This panel closes the nose of a benchtop robot's base and holds the operator's controls. Datum: x from the middle, f forward of the base's front face, z from the bench; mm.
- Base front face, f0: M3 screws from inside through 4 mm holes, x0/±140, z121.
- Fixed flange, underside z15.2: M3 from below, x0/±140, f11.
- Moulded end caps begin at x±187, with the outline f0 z136, f51 z85, f51 z49, f40 z43, f40 z14. The panel must continue it.
- On the 45° face, 31 up from its lower edge: 16 mm push buttons x-12 and x110; selector, 19.2 wide × 22.2, x28; rocker, 13 wide × 19.2, x68; 22 mm stop button x159.
- On the lower upright strip, z28.5: 9-pin D-sub x-160; USB socket x-116, screws 28 apart; mains rocker 19.2×13, x161.
- M4 earth stud: in the floor, pointing up into the nose, x114, f29.
- Indoor use, wiped clean. 300 a year.

The outline is made of flats, so one sheet with five bends gives the whole nose: fixing flange, slope, upright band, short step, set-back strip and floor. It is 1.2 mm DC01 steel, laser-cut, bent and powder-coated. The paint stays off round the earth stud.

The panel is 373 mm wide, which leaves 0.5 mm to each end cap. The top flange lies flat on the base, and its three holes take clinch nuts, so the screws come from inside and none show on the slope.

The lower holes are 4.5 mm for M3 screws. That play, 0.75 mm each way, takes up the fore-and-aft error that builds up over five bends. In height, the base's 4 mm holes give the top screws 0.5 mm each way.

Every control has its own laser-cut opening: 16.2 mm for the buttons, 22.3 mm for the stop button, and rectangles for the snap-in switches, whose barbs grip behind the thin sheet.

The part in CadQuery (millimetres):

```python
"""Front panel. The base's front face, f0, is at y = -349, and f runs toward -y."""

import math
import cadquery as cq

CLEAR = {3: 3.4, 4: 4.5, 5: 5.5, 6: 6.6}
CLINCH_HOLE = {3: 4.2, 4: 5.4}
THIN = 1.2
SHELL_FRONT = -349
NOSE_W, NOSE_Y, SLOPE_Z, BAND_Z, STRIP_Y, STRIP_Z, NOSE_BOTTOM = 374, -400, 85, 49, -389, 43, 14
APEX_Z = SLOPE_Z + SHELL_FRONT - NOSE_Y
NOSE_PROFILE = [(SHELL_FRONT, APEX_Z), (NOSE_Y, SLOPE_Z), (NOSE_Y, BAND_Z), (STRIP_Y, STRIP_Z), (STRIP_Y, NOSE_BOTTOM)]
CONTROLS_UP_SLOPE = 31
PURGE_X, SELECTOR_X, MODE_X, START_X, STOP_X = -12, 28, 68, 110, 159
SOCKETS_Z, PENDANT_SOCKET_X, USB_X, POWER_X = 28.5, -160, -116, 161
PANEL_SCREWS_X, PANEL_TOP_SCREW_Z, PANEL_LOW_SCREW_Y = (-140, 0, 140), 121, -360
BUTTON_HOLE, STOP_HOLE, ROCKER_HOLE, SELECTOR_HOLE = 16.2, 22.3, (19.2, 13), (19.2, 22.2)
DSUB = {9: (17, 25), 25: (39, 47)}  # D-sub shell width and screw spacing, IEC 60807-3
USB_SCREWS = 28
PANEL_EARTH_AT = (114, -378)  # in the nose's floor


def folded(points, t, width):
    """Bent sheet, centred on x = 0. The points (y, z) are corners of one face; the metal lies to their left."""
    spots = [cq.Vector(*p) for p in points]
    ways = [(b - a).normalized() for a, b in zip(spots, spots[1:])]
    far, outer, inner = [], [], []
    for here, a, b in zip(spots, ways[:1] + ways, ways + ways[-1:]):
        turn = a.cross(b).z
        across = here + cq.Vector(-a.y - b.y, a.x + b.x) * (t / (1 + a.dot(b)))
        far.append(across)
        if abs(turn) > 1e-6:
            outer.append(here if turn > 0 else across)
            inner.append(across if turn > 0 else here)
    sheet = (
        cq.Workplane("YZ", origin=(-width / 2, 0, 0))
        .polyline([(p.x, p.y) for p in spots + far[::-1]])
        .close()
        .extrude(width)
    )
    for corners, radius in ((outer, 2 * t), (inner, t)):
        edges = [
            sheet.edges("|X").edges(cq.selectors.NearestToPointSelector((0, p.x, p.y))).val()
            for p in corners
        ]
        sheet = sheet.newObject(edges).fillet(radius)
    return sheet


def dsub_shape(pins, grow=0):
    half, high = DSUB[pins][0] / 2 + grow, 4.2 + grow
    lean = 2 * high * math.tan(math.radians(10))
    return [(-half + lean, -high), (half - lean, -high), (half, high), (-half, high)]


SLOPE = cq.Plane(
    origin=(0, NOSE_Y + CONTROLS_UP_SLOPE / math.sqrt(2), SLOPE_Z + CONTROLS_UP_SLOPE / math.sqrt(2)),
    xDir=(1, 0, 0),
    normal=(0, -1, 1),
)
SOCKET_STRIP = cq.Plane(origin=(0, STRIP_Y, SOCKETS_Z), xDir=(1, 0, 0), normal=(0, -1, 0))

panel = folded(
    [(SHELL_FRONT, PANEL_TOP_SCREW_Z - 6), *NOSE_PROFILE, (SHELL_FRONT - 1, NOSE_BOTTOM)],
    THIN,
    NOSE_W - 1,
)

controls = (
    cq.Workplane(SLOPE)
    .pushPoints([(PURGE_X, 0), (START_X, 0)])
    .circle(BUTTON_HOLE / 2)
    .pushPoints([(SELECTOR_X, 0)])
    .rect(*SELECTOR_HOLE)
    .pushPoints([(MODE_X, 0)])
    .rect(ROCKER_HOLE[1], ROCKER_HOLE[0])
    .pushPoints([(STOP_X, 0)])
    .circle(STOP_HOLE / 2)
    .extrude(-THIN)
)

pendant_socket = (
    cq.Workplane(SOCKET_STRIP)
    .center(PENDANT_SOCKET_X, 0)
    .polyline(dsub_shape(9, 0.8))
    .close()
    .extrude(-THIN)
    .edges("|Y")
    .fillet(2)
)
usb_socket = (
    cq.Workplane(SOCKET_STRIP)
    .center(USB_X, 0)
    .rect(15, 8)
    .extrude(-THIN)
    .edges("|Y")
    .fillet(0.5)
)
socket_screws_and_power = (
    cq.Workplane(SOCKET_STRIP)
    .pushPoints([(PENDANT_SOCKET_X + side * DSUB[9][1] / 2, 0) for side in (-1, 1)])
    .circle(3.1 / 2)
    .pushPoints([(USB_X + side * USB_SCREWS / 2, 0) for side in (-1, 1)])
    .circle(CLEAR[3] / 2)
    .pushPoints([(POWER_X, 0)])
    .rect(*ROCKER_HOLE)
    .extrude(-THIN)
)

top_screws = (
    cq.Workplane("XZ", origin=(0, SHELL_FRONT, PANEL_TOP_SCREW_Z))
    .pushPoints([(x, 0) for x in PANEL_SCREWS_X])
    .circle(CLINCH_HOLE[3] / 2)
    .extrude(THIN)
)
floor_holes = (
    cq.Workplane("XY", origin=(0, 0, NOSE_BOTTOM))
    .pushPoints([(x, PANEL_LOW_SCREW_Y) for x in PANEL_SCREWS_X])
    .circle(CLEAR[4] / 2)
    .pushPoints([PANEL_EARTH_AT])
    .circle(4 / 2)
    .extrude(THIN)
)

result = (
    panel.cut(controls)
    .cut(pendant_socket)
    .cut(usb_socket)
    .cut(socket_screws_and_power)
    .cut(top_screws)
    .cut(floor_holes)
)
```
